On a drone's clockwise lift rotors the propeller is clamped on a left-hand M6 stud, so that its drag tightens the fastening. This part does the clamping. The stud stands 6.5 mm proud of a 17 mm washer. Up to 0.65 N m must pass from motor to propeller by friction, at 11,500 rpm, and the blades pull upward with 35 N. Crews change propellers outdoors with a simple bar. The part sits in the airflow on top of the hub, so it should be light, round and well balanced. There are two on an aircraft, 400 a year.

Friction at a mean radius of about 6.5 mm and a coefficient of 0.2 needs 0.65 / (0.2 × 0.0065) = 500 N of clamping at the propeller's seat. The blades' pull takes up to 35 N off that seat, so the nut must be tightened to at least 535 N. An M6 thread in aluminium carries that easily, and turning from bar keeps the nut round and true to its thread.

It is 11 mm across and 13.5 mm high. A straight shoulder of 3.5 mm gives the foot its full width; above it the outside curves in to a 2.4 mm tip. The left-hand thread is 7.5 mm deep, so the whole 6.5 mm of stud engages before it ends.

A 2 mm cross hole, 9 mm up, takes the bar. Its lower edge is at 8 mm, so the bar passes over the stud's end. Black anodising protects the 6061-T6 from weather.

The model, in CadQuery:

```python
"""Left-hand bullet nut."""

import cadquery as cq

NUT_H = 13.5
NUT_R, NUT_TIP, NUT_HOLE, NUT_THREAD, TOMMY = 5.5, 1.2, 9.9, 7.5, (2, 9)
NUT_SHOULDER, NUT_WAIST, NUT_CONE = 3.5, (4.2, 9), 1.5

piece = (
    cq.Workplane("XZ")
    .moveTo(NUT_TIP, NUT_H)
    .lineTo(0, NUT_H)
    .lineTo(0, NUT_HOLE + NUT_CONE)
    .lineTo(2.5, NUT_HOLE)
    .lineTo(2.5, NUT_THREAD)
    .lineTo(3, NUT_THREAD)
    .lineTo(3, 0)
    .lineTo(NUT_R, 0)
    .lineTo(NUT_R, NUT_SHOULDER)
    .threePointArc(NUT_WAIST, (NUT_TIP, NUT_H))
    .close()
    .revolve(360, (0, 0), (0, 1))
)
tommy_hole = (
    cq.Workplane("YZ")
    .center(0, TOMMY[1])
    .circle(TOMMY[0] / 2)
    .extrude(8, both=True)
)

result = piece.cut(tommy_hole)
```
